Two of these keep a 25 mm toothed belt on its idler pulley, one at each end, which makes 600 a year. The pulley's end face has a recess 18 mm in diameter and 3 mm deep, the belt's back runs at 13.2 mm radius, a 15.5 mm collar on the axle passes through the middle, and a fixed cheek stands 1.85 mm from the pulley's face. The only load is the light side push of a wandering belt, at up to 3,000 rpm.

A wandering belt pushes lightly, so a thin ring pressed into the pulley is enough and needs no screws. It is turned from 6061 bar, drilled and parted off in one chucking, then tumbled and anodised.

The rim is 28 mm across, 0.8 mm higher than the belt's back, and 1 mm thick, which leaves 0.85 mm to the fixed cheek. Its spigot is 18.04 mm in the 18 mm recess, a press of 0.04 mm, with a small lead-in at the end. At 2.7 mm long it stops 0.3 mm short of the recess's floor, so the rim always seats on the pulley's face. The 16 mm bore clears the axle's collar by 0.25 mm all round.

The model, in build123d:

```python
"""Idler flange."""

from build123d import *

LEAD_IN = 0.5
PULLEY_RECESS_D = 18
FLANGE_D = 28
IDLER_FLANGE_T, IDLER_FLANGE_BORE, IDLER_SPIGOT_L, IDLER_SPIGOT_PRESS = 1, 16, 2.7, 0.04


def outline(points, mode=Mode.ADD):
    """A polygon in the open sketch, whichever way round its points run."""
    area = sum(a[0] * b[1] - b[0] * a[1] for a, b in zip(points, points[1:] + points[:1]))
    Polygon(*(points if area > 0 else points[::-1]), align=None, mode=mode)


def turned(points):
    """The half section (radius, z) of a round piece."""
    with BuildSketch(Plane.XZ) as half:
        outline(points)
    return half.sketch


def idler_flange_profile():
    """Radius and z along its outside; z = 0 lies against the pulley."""
    spigot = (PULLEY_RECESS_D + IDLER_SPIGOT_PRESS) / 2
    return [(spigot - 0.2, -IDLER_SPIGOT_L), (spigot, LEAD_IN - IDLER_SPIGOT_L), (spigot, 0), (FLANGE_D / 2, 0), (FLANGE_D / 2, IDLER_FLANGE_T)]


with BuildPart() as flange:
    revolve(turned([(IDLER_FLANGE_BORE / 2, -IDLER_SPIGOT_L), *idler_flange_profile(), (IDLER_FLANGE_BORE / 2, IDLER_FLANGE_T)]), Axis.Z)

result = flange.part
```
